Under a ceiling fan's motor, a light unit of about 0.45 kg hangs from the end of the standing shaft, and this part joins the two. The shaft has a 14.9 mm shoulder, the datum, with M12x1 thread below it for an 18 mm nut and a toothed washer; the light's pan, 0.8 mm sheet with a 30 mm centre hole, lies flat against the part from below and is held by three M4 screws on a 25 mm radius, 120 degrees apart, while nuts standing on the pan leave free only the space within 54 mm of the axis. People twist the light's cover off by hand, so the joint must resist turning and tilting; 50,000 a year are wanted, for dry rooms.

A blanked disc of DC01, 2.5 mm thick, zinc-plated, is enough for so light a load. The 12.2 mm bore fits the thread closely, because the shaft's shoulder overlaps it by only 1.35 mm all round. The nut clamps the plate there, and the friction of this clamp holds it against turning; the toothed washer bites into nut and plate, so that the nut doesn't work loose.

The disc is 76 mm across. It backs the thin pan for 11 mm beyond the screw holes, which steadies the light against tilting, and stays clear of the nuts on the pan.

Sheet of 2.5 mm is short for an M4 thread, so each hole has a collar raised 1.5 mm, for 4 mm of thread. The collars point up, and the underside stays flat against the pan.

The part in FreeCAD (millimetres):

```python
"""Fixing plate. z = 0 is its underside, on the pan; the shaft's shoulder bears on its upper face, at z = 2.5."""

import math

import FreeCAD as App
import Part
from FreeCAD import Vector

TAP_COLLAR = {3: 1, 4: 1.5}  # drawn round each tapped hole in sheet, for a thread one diameter long
THREAD_D = 12
PLATE_R = 38
PLATE_T = 2.5
PLATE_BORE = THREAD_D + 0.2
PAN_SCREWS = (25, 0, 360, 3)  # radius, start angle, sweep, count


def polar_cylinders(r, height, z, places):
    radius, start, sweep, count = places
    cylinders = []
    for i in range(count):
        a = math.radians(start + i * sweep / count)
        centre = Vector(radius * math.cos(a), radius * math.sin(a), z)
        cylinders.append(Part.makeCylinder(r, height, centre))
    return cylinders


def tap_collars(d, sheet, places):
    return polar_cylinders((d + sheet) / 2, TAP_COLLAR[d], sheet, places)


plate = Part.makeCylinder(PLATE_R, PLATE_T).cut(Part.makeCylinder(PLATE_BORE / 2, PLATE_T))
plate = plate.multiFuse(tap_collars(4, PLATE_T, PAN_SCREWS))

screw_holes = polar_cylinders(4 / 2, PLATE_T + TAP_COLLAR[4], 0, PAN_SCREWS)

result = plate.cut(screw_holes).removeSplitter()
Part.show(result)
```
